The bag chamber in a robot vacuum's dock is closed by a lid that is simply set on top, without latches. Its seal stays on the lid. Heights are from the flat seat round the chamber's opening.

1. The opening is 144 × 184 with corners of radius 42.
2. The lid's underside lies at 2.5 when shut. A rim under it, 143 × 183 outside with corners of 41.5, dips into the opening.
3. Screw heads on the seat start 6.2 outside the opening.
4. A 1,000 W motor sucks the chamber out in bursts; air must not enter past the lid.
5. The user lifts the lid every few weeks. The seal must not fall off or stick to the seat.
6. Dusty air at room temperature; 60,000 a year.

Since no latch presses the lid, the suction has to do it, and the seal only has to make first contact all round. A flat silicone ring does this and does not stick to the plastic seat.

It is moulded 2.9 high, and is 2.85 once stretched onto the lid. The gap is 2.5, so 0.35 is there to be squeezed. The lid's weight alone will not close that; it settles when the motor starts and pulls on some 250 cm² of lid. How far it closes, and how soft the silicone must be, is to be tested.

The ring's inside is 137 × 177, 3 smaller than the lid's rim on each side, and its outside 147 × 187. It is stretched over the rim, to hold there without glue or groove. It is 562 round inside and the rim 581, a stretch of 3.4%. A ring only half a millimetre smaller than the rim on each side might fall off: it would be stretched by only 0.5%, and a silicone moulding can come out too large by as much. On the rim it reaches some 4.5 beyond the opening, which gives a broad seat and stays 1.7 clear of the screw heads.

The plain rectangular section is pressed in a simple mould.

The model, in FreeCAD:

```python
"""Lid seal, drawn as moulded, unsqueezed and not yet stretched over the lid's rim. The seat lies at z = 309 (LID_Z), and the middle of the opening at x = 219, y = 0."""

import FreeCAD as App
import Part
from FreeCAD import Vector

DOCK_TOP = 315
LID_Z = 309
LINER = 3.5
CHAMBER = (147, 291, -92, 92, 42)
LID_UNDER, LID_SPIGOT = DOCK_TOP - LINER, 0.5


def pad(rect, z0, z1, inset=0.0):
    """A rounded rectangle (x0, x1, y0, y1, r), offset inward by inset, extruded from z0 to z1."""
    x0, x1, y0, y1, r = rect
    box = Part.makeBox(x1 - x0 - 2 * inset, y1 - y0 - 2 * inset, z1 - z0, Vector(x0 + inset, y0 + inset, z0))
    uprights = [e for e in box.Edges if abs(e.CenterOfMass.z - (z0 + z1) / 2) < 1e-6]
    return box.makeFillet(r - inset, uprights)


seal = pad(CHAMBER, LID_Z - 0.4, LID_UNDER, -1.5)
seal = seal.cut(pad(CHAMBER, LID_Z - 1, LID_UNDER, LID_SPIGOT + 3))  # 3 inside the rim's face, so that it grips

result = seal
Part.show(result)
```
